A deck that runs past its limit switch has to meet something solid. At each end of two vertical guide rails, a stop must hold a rubber buffer, 15 across with an M4 stud 6 long, pointing along the rail; 160 stops are needed a year. The rail is 15 wide and stands 15 off its post. The stop butts on the rail's end and is screwed to the post's face, which is 7 mm of aluminium. A ridge on that face, 3 wide and 2.5 high, locates one side of the rail and runs on past its end, so on that side the stop may reach no more than 7.5 from the rail's middle. The moving carriage reaches from 4 to 34 off that face, so the buffer's centre belongs 24 off it. A drive belt runs past 34.3 off the face and may not be touched. With the drive at its peak and a full load going down, one stop takes 970 N along the rail.

The buffer pushes 24 mm off the post, so the stop must resist tipping as well as sliding. Two M5 screws, 16 and 30 from the rail's end, share that. With the block turning about its far edge, the nearer screw pulls 970 x 24 x 22 / (22² + 8²) = 935 N, or 66 MPa in an M5.

A piece of aluminium flat bar, 14.3 x 31.75, gives the width and depth without milling; it is sawn 38 long and drilled. Centred on the rail, it clears the post's ridge by 7.5 - 7.14 = 0.36. The depth leaves 2.6 to the belt. No screw head may stand in that gap, so the heads are countersunk to 11.2, which the 14.3 width just holds.

The buffer's M4 thread is 8 deep in the face that butts on the rail. At 24 off the post, the 15 mm buffer clears the rail by 1.5 and meets both carriage and arm.

The part in FreeCAD (millimetres):

```python
"""End block. Butts on the rail's end, z = 0, and carries a buffer in the way of runner and carriage arm."""

import FreeCAD as App
import Part
from FreeCAD import Vector

CLEAR = {3: 3.4, 4: 4.5, 5: 5.5, 6: 6.6, 8: 9}  # ISO 273 medium
Y = Vector(0, 1, 0)
Z = Vector(0, 0, 1)
BUFFER_Y = 24
BUFFER_THREAD = (4, 8)
END_BLOCK, END_BLOCK_HOLES, END_BLOCK_SINK = (14.287, 31.75, 38), (16, 30), 11.2


w, depth, h = END_BLOCK
part = Part.makeBox(w, depth, h, Vector(-w / 2, 0, 0))

cutters = []
for z in END_BLOCK_HOLES:
    top = Vector(0, depth, z)
    cutters.append(Part.makeCylinder(CLEAR[5] / 2, depth, top, -Y))
    # 90 degree countersink: as deep as its radius
    cutters.append(Part.makeCone(END_BLOCK_SINK / 2, 0, END_BLOCK_SINK / 2, top, -Y))

d, length = BUFFER_THREAD
cutters.append(Part.makeCylinder(d / 2, length, Vector(0, BUFFER_Y, 0), Z))

for cutter in cutters:
    part = part.cut(cutter)

result = part.removeSplitter()
Part.show(result)
```
